The part that touches the floor on a mecanum wheel: a soft sleeve round a hard roller core. Eight rollers together must roll like one round wheel of 48 mm diameter.

- Roller middles lie at radius 19.3 mm, 45 degrees apart, with their axes 45 degrees to the axle.
- The core is PP, 21.5 mm long, tapering from 3.9 mm to 3.6 mm at its ends, with a collar 4.8 mm in diameter and 2 mm long in the middle. Its end faces run against fixed seats and must stay bare.
- The hub's drum, 13.9 mm in radius, must not be touched.
- One roller may carry the full 3.3 N of a wheel and has to grip smooth school floors.
- The wheel's radius may dip by 0.1 mm at most between rollers.
- 32,000 a year, 32 in each car.

Grip calls for a soft material and the PP core for one that bonds to it, so I mould TPE straight over the core. The core's collar sits inside the tread and keys it endwise.

The middle radius follows from the wheel: 24 - 19.3 = 4.7 mm, which leaves 0.7 mm to the drum. Toward the ends the barrel must thin, because a slanted roller's ends lie further from the axle. An arc from 4.7 mm in the middle to 3.4 mm at the ends, over 21 mm, keeps the wheel's radius within 0.07 mm where one roller hands over to the next. The end edges are rounded to 0.5 mm.

At 21 mm the tread stops 0.25 mm short of each core end. That keeps rubber off the seats, and the bare ends locate the core in the mould. The tread is about 2.7 mm thick beside the collar and 1.6 mm at the ends.

CAD program (FreeCAD, mm):

```python
"""Roller tread."""

import FreeCAD as App
import Part
from FreeCAD import Vector

ROLLER_R = 4.7
TREAD_L, TREAD_END_R = 21, 3.4  # an arc through these keeps the wheel round
CORE_L, CORE_D, CORE_END_D = 21.5, 3.9, 3.6
CORE_COLLAR_D, CORE_COLLAR_L = 4.8, 2  # keys the tread


def make_roller_core():
    half = [(CORE_COLLAR_D / 2 - 0.1, CORE_COLLAR_L / 2), (CORE_D / 2, CORE_COLLAR_L / 2),
            (CORE_END_D / 2, CORE_L / 2), (0, CORE_L / 2)]
    points = [Vector(x, 0, -z) for x, z in reversed(half)]
    points.append(Vector(CORE_COLLAR_D / 2, 0, 0))
    points += [Vector(x, 0, z) for x, z in half]
    profile = Part.Face(Part.makePolygon(points + points[:1]))
    return profile.revolve(Vector(0, 0, 0), Vector(0, 0, 1), 360)


def barrel():
    bottom = Vector(TREAD_END_R, 0, -TREAD_L / 2)
    top = Vector(TREAD_END_R, 0, TREAD_L / 2)
    flank = Part.Arc(bottom, Vector(ROLLER_R, 0, 0), top).toShape()
    rest = Part.makePolygon([top, Vector(0, 0, TREAD_L / 2), Vector(0, 0, -TREAD_L / 2), bottom])
    profile = Part.Face(Part.Wire([flank] + rest.Edges))
    body = profile.revolve(Vector(0, 0, 0), Vector(0, 0, 1), 360)
    rims = [e for e in body.Edges if abs(e.CenterOfMass.z) > TREAD_L / 2 - 0.01]
    return body.makeFillet(0.5, rims)


tread = barrel().cut(make_roller_core())

result = tread
Part.show(result)
```
